Between two pillars of a walking robot, this spacer passes a servo's torque of up to 1.5 N m to the next pillar's cover and leads a flat cable from the turning gap into that cover. The servo's horn has a boss 8 mm across and 2 mm high, with four M2 threads and, at 45° to them, four 1.5 mm dowel holes on a 16 mm circle; the cover lies 4.8 mm from the horn's face, with an 8.3 mm centre hole and a slot 13.8 mm wide and 6.5 mm high that begins 10.3 mm from the axis, in line with one of the M2 threads. The cable is three 1.3 mm cores side by side, coils round the spacer within a radius of 23.5 mm as the hip turns ±150°, and must not move inside the slot; fifteen a year.

Two jobs share one piece. For the torque there is a solid disc, 21 mm across and 4.8 mm thick. Dowels pass right through it from horn to cover and take 1.5/(4 x 0.008) = 47 N each; the screws only clamp. A socket centres it on the horn's boss, and an 8 mm pilot centres the cover.

For the cable, a hooked keeper rises from the rim. The cores come in under it on an inside radius of 11.1 mm, so the bend is gentle. The keeper goes on as a tongue 6.4 mm into the slot, with a waist for a 2.5 mm cable tie. The cores are tied there, so that only the coil flexes. The piece is solid ABS, printed on its horn face with keeper and tongue upright. The boss's socket narrows at 45° and needs no support. Dowel holes are drilled for a push fit.

CAD program (FreeCAD, mm):

```python
"""Hip hub. The horn lies against z = 0, the hip cover against the shoulder; four dowels through it carry the torque from one to the other.
The hip's lead comes in under a hooked keeper, and is tied to the keeper's tongue inside the cover."""

import math

import FreeCAD as App
import Part
from FreeCAD import Vector

PLAY = 0.3  # on a pilot's diameter
SEAT_PLAY = 0.2  # beside a bought part
LEAD_IN, WIDE_LEAD_IN = 0.4, 0.8
RIB_T = 1.6
M2_CLEAR = 2.4
DOWEL_D = 1.5
SERVO_FRONT = -22
HORN_PROUD = 2
HORN_BOSS_D, HORN_BOSS_H = 8, 2
HORN_PCD = 16
HORN_FACE = SERVO_FRONT - HORN_PROUD
HOUSING_W = 52
FRONT = -HOUSING_W / 2
HORN_HOLE_D = 21.5
RING_T = 2.5
END_PLAY = 0.3  # the running clearance beside the thrust ring that lies between the pillars
HIP_GAP = RING_T + END_PLAY
HUB_D, PILOT_D, HUB_PILOT_H, CENTRE_HOLE_D = HORN_HOLE_D - 0.5, 8, 2, 4
HUB_T = HIP_GAP + HORN_FACE - FRONT
PASS_Z = HUB_D / 2 - SEAT_PLAY  # from the axis to the near edge of the cover's slot
TIE_W = 2.5
KEEPER_Z, KEEPER_R, KEEPER_END = 13, 11.1, 45  # the inside of the hub's keeper: its top, its radius, degrees to its tip
TONGUE_W, TONGUE_ROOT, TONGUE_L, HUB_TIE_Z = 4, 11, 6.4, 3.8  # it goes on through the cover as a tongue, with a waist for the tie


def prism(points, along):
    """A polygon, drawn out along a vector."""
    return Part.Face(Part.makePolygon(points + points[:1])).extrude(along)


def on_arc(centre, radius, angle):
    """The point at a radius from the centre, in degrees clockwise from +y."""
    a = math.radians(angle)
    return centre + Vector(radius * math.sin(a), radius * math.cos(a), 0)


socket, depth, hole, top = (HORN_BOSS_D + PLAY) / 2, HORN_BOSS_H + SEAT_PLAY, CENTRE_HOLE_D / 2, HUB_T + HUB_PILOT_H
rim, crest, shut, centre = HUB_D / 2, KEEPER_Z + RIB_T, -TONGUE_W / 2 - SEAT_PLAY, Vector(0, KEEPER_Z - KEEPER_R, 0)
inside, nose, outside = (on_arc(centre, r, KEEPER_END + ahead) for r, ahead in ((KEEPER_R, 0), (KEEPER_R + RIB_T / 2, 3), (KEEPER_R + RIB_T, 0)))
corners = [Vector(0, KEEPER_Z, 0), Vector(shut, KEEPER_Z, 0), Vector(shut, 0, 0), Vector(-rim, 0, 0), Vector(-rim, crest - rim, 0)]
peak = Vector(0, crest, 0)
edges = [Part.LineSegment(a, b).toShape() for a, b in zip(corners, corners[1:])]
edges += [
    Part.Arc(corners[-1], on_arc(Vector(0, crest - rim, 0), rim, -45), peak).toShape(),
    Part.Arc(peak, on_arc(centre, KEEPER_R + RIB_T, KEEPER_END / 2), outside).toShape(),
    Part.Arc(outside, nose, inside).toShape(),
    Part.Arc(inside, on_arc(centre, KEEPER_R, KEEPER_END / 2), corners[0]).toShape(),
]
keeper = Part.Face(Part.Wire(edges))

waist, tie = TONGUE_W / 2, HUB_T + HUB_TIE_Z
low, high, tip = tie - (TIE_W + PLAY) / 2, tie + (TIE_W + PLAY) / 2, HUB_T + TONGUE_L
barb = [(waist, high), (waist + WIDE_LEAD_IN, high + WIDE_LEAD_IN), (waist + LEAD_IN, tip)]
outline = [(TONGUE_ROOT / 2, HUB_T), (waist, low), *barb, (LEAD_IN - waist, tip), (-waist, tip - LEAD_IN), (-waist, low), (-TONGUE_ROOT / 2, HUB_T)]
near, far = PASS_Z + 2 * PLAY, crest + PLAY
tongue = keeper.extrude(Vector(0, 0, tip))
tongue = tongue.common(prism([Vector(x, near, z) for x, z in outline], Vector(0, far - near, 0)))
slope = [(KEEPER_Z + LEAD_IN, tip), (KEEPER_Z - WIDE_LEAD_IN, tip), (KEEPER_Z - WIDE_LEAD_IN, tip - RIB_T)]
tongue = tongue.cut(prism([Vector(-TONGUE_W, y, z) for y, z in slope], Vector(2 * TONGUE_W, 0, 0)))  # the lead rises past its tip

hub = Part.makeCylinder(HUB_D / 2, HUB_T).fuse(Part.makeCylinder(PILOT_D / 2, top)).removeSplitter()
ends = [e for e in hub.Edges if e.CenterOfMass.z < 0.01 or e.CenterOfMass.z > top - 0.01]
hub = hub.makeChamfer(LEAD_IN, ends)
hub = hub.fuse(keeper.extrude(Vector(0, 0, HUB_T))).removeSplitter()
hub = hub.fuse(tongue).removeSplitter()

# the socket for the horn's boss narrows at 45 degrees, to print without support
bore = [(0, 0), (socket + LEAD_IN, 0), (socket, LEAD_IN), (socket, depth), (hole, depth + socket - hole), (hole, top), (0, top)]
bore = Part.Face(Part.makePolygon([Vector(x, 0, z) for x, z in bore + bore[:1]]))
hub = hub.cut(bore.revolve(Vector(0, 0, 0), Vector(0, 0, 1), 360))

sink = DOWEL_D / 2 + LEAD_IN
for angle in range(0, 360, 90):
    screw = on_arc(Vector(0, 0, 0), HORN_PCD / 2, angle)
    dowel = on_arc(Vector(0, 0, 0), HORN_PCD / 2, angle + 45)
    hub = hub.cut(Part.makeCylinder(M2_CLEAR / 2, top, screw))
    hub = hub.cut(Part.makeCylinder(DOWEL_D / 2, top, dowel))
    hub = hub.cut(Part.makeCone(sink, 0, sink, dowel))

result = hub.removeSplitter()
Part.show(result)
```
